The robot's left roller skate is split lengthwise; this is the outer half, 60,000 a year. In mm from the seam (x outward), the leg's centre line (y back) and the floor (z up):

- Two rollers, 13 across and 11.5 over their hubs, are centred on the seam at y −23.5 and 18.5, z 6.5. They turn on loose steel pins, 2 × 18.
- The leg is an 8.5 rod, leaning 7° toward the inner half as it rises and crossing the seam at z 27.4. It enters at z 33.9, with a collar above and 11 wide flanges either side of the wall. Its foot carries a blade, 2.4 thick, 14 long and 4 high, centred near z 22.7.
- The inner half brings thread-forming screws, 2.6 × 8, at y ±11.5, z 16.5, with their tips at x 8.1, in sockets of 5.4 bore between x 2 and 4.5, open outward. Above the sole its rim has a rebate 1.7 deep.

A child may pull the skate with 90 N in any direction, also at the rollers. It should look like a boot.

All the hardware lies across the seam, so I mould the half along x in ABS. Pins, rollers and leg can then be laid in from the open side, and no slides are needed.

The pins sit in blind sockets of 2.2 mm, 3.5 mm deep, behind domed studs. No pin end shows, and a closed skate cannot lose one. The fork is 11.8 mm wide, which leaves the hubs 0.3 mm.

The leg tries to tip out of the boot under a pull. I hold it twice: in the ankle's seat, 0.08 mm tight, and at its blade, in a web 1.2 mm thick that runs from toe wall to heel wall at z 22.8. The two are 10 mm apart.

Walls are about 2 mm at the seam, but 2.9 mm in the toe cap under the raised band, and thinner at the side. A tongue locates the upper edge, while the soles only butt. Two 5.2 mm bosses enter the inner half's sockets and take its screws.

The part in CadQuery (millimetres):

```python
"""Left skate outer."""

import cadquery as cq
from math import cos, radians, sin, tan

WALL = 1.9
FACE_WALL = 1.7
DRAFT = 1.5  # degrees, on the shells' sides
RIB_DRAFT = 0.7  # degrees, on ribs, bosses, bores and the shells' insides
CROWN = tan(radians(2))  # the ends of drums that lie in a parting plane are shallow cones, for draft
LIP_H, LIP_T = 1.5, 0.9  # the step where two shells meet
FIT = 0.1  # the play on the radius of a fixed seat
PINCH = 0.04  # a seat that grips is so much tight on each side
LEAD_IN = 0.4  # on tongues, sockets and the mouths of seats
PILOT_D = 2.08
CLEAR_D = 2.9
BOSS_D = 5.2
BOSS_TOP = 2  # a well reaches this far past the seam, to its boss
HIP_X = 19.45
HIP_Z = 70.2
LEG_SPLAY = 7
LEG_R = 4.25
LOW_COLLAR = (-34.7, -32.1)
LEG_ENDS = (-50.5, 22)
LEG_KEY_L, LEG_KEY_T, LEG_KEY_H = 14, 2.4, 4  # the blade at its foot, which the skate's halves clamp
SKATE_X, ANKLE_R, ANKLE_Z, ANKLE_T = 24.7, 8.5, 33.9, 2.5
BOOT_PROFILE = [(8, 8.2), (12, 9.3), (15.2, 12.1), (16.9, 17.2), (16.6, 23.2), (14.3, 28.1), (8.5, 31.8), (5.4, 32.8)]
BAND_STEP = 0.65
SKATE_WALL = 2.05  # along the seam, where the lips lie aslant; the sides are thinner
BOOT_STRETCH, BOOT_Y = 1.35, -1.4
BAND_EDGE = [(-27, 32), (-18.3, 27.8), (-10, 22.9), (0, 19.9), (12, 18.8), (25, 18.6)]
CHASSIS_Z = 7.4
CHASSIS_Y, WHEELBASE = -2.5, 42
CHASSIS_ROWS = [(0, 30, 13, 8.2), (5.5, 29.6, 12, 8), (10.3, 28.7, 9.4, 7.6)]  # x, half length, end radius, height of its centre
CHASSIS_W = CHASSIS_ROWS[-1][0]
LUG_X = CHASSIS_W - 0.2
ROLLER_R = 6.5
FORK_W = 11.8
FORK_TOP = 9.8
LUG_R = 4
STUD_R = 2.4
STUDS = 4
AXLE_D, AXLE_L, AXLE_END_PLAY = 2, 18, 0.4  # ISO 2338, whose length strays by 0.5
AXLES = (CHASSIS_Y - WHEELBASE / 2, CHASSIS_Y + WHEELBASE / 2)
SKATE_SCREWS = [(-11.5, 16.5), (11.5, 16.5)]
ANKLE_RIB_Z, ANKLE_RIB_T, SKATE_PILOT = 22.8, 1.2, 9.5  # the web runs from toe wall to heel wall
SIDES = (-1, 1)


def sideways(shape, x, points):
    """Copies of a shape, turned to look outward, at the (y, z) points of the plane at x."""
    return (
        cq.Workplane("YZ", origin=(x, 0, 0))
        .pushPoints(points)
        .eachpoint(lambda loc: shape.val().moved(loc), useLocalCoordinates=True)
    )


def beyond(plane):
    """The space on the upper side of a plane."""
    return cq.Workplane(plane).box(100, 100, 100, centered=(True, True, False))


def lathe(points, radii=None):
    """A solid about Z from (radius, height) corners; radii rounds the corners that it numbers."""
    section = cq.Sketch().polygon([*points, points[0]])
    for k, radius in (radii or {}).items():
        section = section.reset().vertices(cq.NearestToPointSelector((*points[k], 0))).fillet(radius)
    return cq.Workplane("XZ").placeSketch(section.reset()).revolve(360, (0, 0, 0), (0, 1, 0))


def drum(r, low, high, edge):
    """A round body about Z with crowned ends; low and high are the heights of its rims."""
    return lathe([(0, low - r * CROWN), (r, low), (r, high), (0, high + r * CROWN)], {1: edge, 2: edge})


def cap(r, height, edge, slope=DRAFT):
    """A drafted round boss on z = 0 with a rounded top edge."""
    return lathe([(0, 0), (r, 0), (r - height * tan(radians(slope)), height), (0, height)], {2: edge})


def post(r, length):
    """A boss or core pin with its tip on z = 0, growing toward its root at z = length."""
    return cq.Workplane(obj=cq.Solid.makeCone(r, r + length * tan(radians(RIB_DRAFT)), length))


def rib(workplane, width, thickness, length):
    """A rib with its top on the workplane, growing toward its root at the given length."""
    grow = 2 * length * tan(radians(RIB_DRAFT))
    return workplane.rect(width, thickness).workplane(offset=length).rect(width + grow, thickness + grow).loft()


def past_seam(body):
    """The body's section at the seam, drawn out past it by the height of a lip."""
    return cq.Workplane(obj=cq.Solid.extrudeLinear(body.faces("<X").val(), cq.Vector(-LIP_H, 0, 0)))


def mouth(r, low, high):
    """The lead-in of a seat about Z that is split on y = 0; it opens the tongue beside it, which lies along +Y."""
    wide = r + LEAD_IN
    return (
        cq.Workplane("XY", origin=(0, 0, low))
        .polyline([(r - 1, -2.4), (wide, 0), (wide, 2.4), (-wide, 2.4), (-wide, 0), (1 - r, -2.4)])
        .close()
        .extrude(high - low)
    )


def boss(d, length):
    """A screw's boss with a chamfered tip on z = 0."""
    return lathe([(0, 0), (d / 2 - 0.3, 0), (d / 2, 0.3), (d / 2 + length * tan(radians(RIB_DRAFT)), length), (0, length)])


def pilot_hole(depth):
    """A screw's pilot hole with its lead-in, from the boss's top at z = 0."""
    return lathe([(0, -0.1), (CLEAR_D / 2, -0.1), (PILOT_D / 2, 0.5), (PILOT_D / 2 - depth / 100, depth), (0, depth)])


def boot(inset):
    """The half of the boot at +x: a turned form, stretched to the length of a foot."""
    line = cq.Edge.makeSpline([cq.Vector(r, 0, z) for r, z in BOOT_PROFILE])
    points = []
    for k in range(15):
        low = min(max(6 - k, 0) / 3, 1) * (inset > BAND_STEP)  # low down, where the band goes all round, the hollow follows the band
        p, t = line.positionAt(k / 14), line.tangentAt(k / 14)
        depth = inset - BAND_STEP * low
        points.append((p.x - t.z * depth, p.z + t.x * depth))
    half = (
        cq.Workplane("XZ")
        .spline(points)
        .lineTo(0, points[-1][1])
        .lineTo(0, points[0][1])
        .close()
        .revolve(180, (0, 0, 0), (0, 1, 0))
        .rotate((0, 0, 0), (0, 0, 1), -90)
    )
    # the hollow is stretched a little more, which evens the wall at toe and heel; under the toe's raised band it stays thicker
    more = max(inset - BAND_STEP, 0) / (max(r for r, z in BOOT_PROFILE) - inset)
    stretch = cq.Matrix([
        [1 + more / 3, 0, 0, 0],
        [0, BOOT_STRETCH + (BOOT_STRETCH - 1) * more, 0, 0],
        [0, 0, 1, 0],
    ])
    return cq.Workplane(obj=half.val().transformGeometry(stretch)).translate((0, BOOT_Y, 0))


def sole(inset):
    """The underside of the frame, or with any inset its upper side, so that the halves butt here without a lip. It thickens toward the side, for draft."""
    return cq.Plane((0, 0, CHASSIS_Z + (FACE_WALL if inset else 0)), (0, 1, 0), (tan(radians(-RIB_DRAFT if inset else RIB_DRAFT)), 0, 1))


def chassis(inset):
    """The half at +x of the frame under the boot, with a mudguard over each roller."""
    rows = [
        cq.Workplane("YZ", origin=(x, CHASSIS_Y, z)).slot2D(2 * (half - inset), 2 * (r - inset)).val()
        for x, half, r, z in CHASSIS_ROWS
    ]
    frame = cq.Workplane(obj=cq.Solid.makeLoft(rows)).clean()
    if inset:
        side = CHASSIS_W - inset * FACE_WALL / SKATE_WALL
        frame = frame.intersect(beyond(cq.Plane((side, 0, 0), (0, -1, 0), (-1, 0, 0))))
    return frame.faces(">X").edges().fillet(max(1.3 - inset, 0.4)).intersect(beyond(sole(inset)))


def skate_body(inset):
    """The half of a skate at +x, solid, inset from its outside."""
    inset *= SKATE_WALL / WALL
    body = boot(BAND_STEP + inset)
    if inset == 0:
        edge = (
            cq.Workplane("YZ")
            .spline(BAND_EDGE)
            .lineTo(BAND_EDGE[-1][0], 0)
            .lineTo(BAND_EDGE[0][0], 0)
            .close()
            .val()
        )
        band = cq.Workplane(obj=cq.Solid.extrudeLinear(edge, [], cq.Vector(1, 0, -0.03) * 20))
        body = body.union(band.intersect(boot(0)))
    return (
        body.union(chassis(inset))
        .union(drum(ANKLE_R - inset, ANKLE_Z - ANKLE_T - 2 * inset, ANKLE_Z - inset, max(1.15 - inset, 0.5)))
        .intersect(beyond(cq.Plane.named("YZ")))
    )


def forks():
    """The windows that the rollers stand in."""
    width, length = FORK_TOP + 2, 2 * ROLLER_R + 6
    return [
        rib(
            cq.Workplane(cq.Plane((FORK_W / 2, y + s * 2.3, FORK_TOP - width / 2), (0, 1, 0), (-1, 0, 0))),
            length, width, FORK_W / 2 + 3,
        )
        for s, y in zip(SIDES, AXLES)
    ]


def ankle_seat():
    """The seats that grip the leg and its blade, in a half at +x; the leg leans toward the inner half."""
    low, r = LEG_ENDS[0] - 0.5, LEG_R - PINCH
    s, c = sin(radians(LEG_SPLAY)), cos(radians(LEG_SPLAY))
    foot = cq.Plane((HIP_X - SKATE_X - s * low, 0, HIP_Z + c * low), (c, 0, s), (-s, 0, c))
    blade = cq.Workplane(foot).box(LEG_KEY_T - PINCH, LEG_KEY_L + 2 * LEAD_IN, LEG_KEY_H + 2, centered=(True, True, False))
    return (
        cq.Workplane(foot)
        .circle(r)
        .extrude(LOW_COLLAR[1] - low)
        .union(blade)
        .union(mouth(r, ANKLE_Z - 2 * ANKLE_T, ANKLE_Z + 1).rotate((0, 0, 0), (0, 0, 1), 90))
    )


axles = [(y, ROLLER_R) for y in AXLES]
studs = [(AXLES[0] + k * WHEELBASE / (STUDS - 1), ROLLER_R) for k in range(STUDS)]
socket_r, socket_end = AXLE_D / 2 + FIT, (AXLE_L - FORK_W) / 2 + AXLE_END_PLAY
hollow = skate_body(WALL)
room = skate_body(WALL - 0.3)  # fittings reach a little into the walls
web = room.intersect(rib(cq.Workplane("YZ", origin=(0, 0, ANKLE_RIB_Z)), WHEELBASE + 8, ANKLE_RIB_T, 18))
inside = room.intersect(sideways(boss(BOSS_D, 22), BOSS_TOP, SKATE_SCREWS))
tongue = past_seam(skate_body(WALL - LIP_T)).faces("<X").edges().chamfer(LEAD_IN)

part = skate_body(0).union(tongue).cut(hollow).cut(past_seam(hollow)).union(web)
for fork in forks():
    part = part.cut(fork)
part = (
    part.union(inside)
    .union(sideways(post(LUG_R, LUG_X - FORK_W / 2), FORK_W / 2, axles))
    .union(sideways(post(STUD_R + 0.2, 1.4), LUG_X - 1.4, studs[1:-1]))
    .union(sideways(cap(STUD_R, 2.8, 2.1), CHASSIS_W - 0.6, studs))
)
socket = lathe([(0, -0.1), (socket_r + 0.4, -0.1), (socket_r, 0.3), (socket_r, socket_end), (0, socket_end)])
part = (
    part.cut(ankle_seat())
    .cut(sideways(socket, FORK_W / 2, axles))
    .cut(sideways(pilot_hole(SKATE_PILOT), BOSS_TOP, SKATE_SCREWS))
)

result = part
```
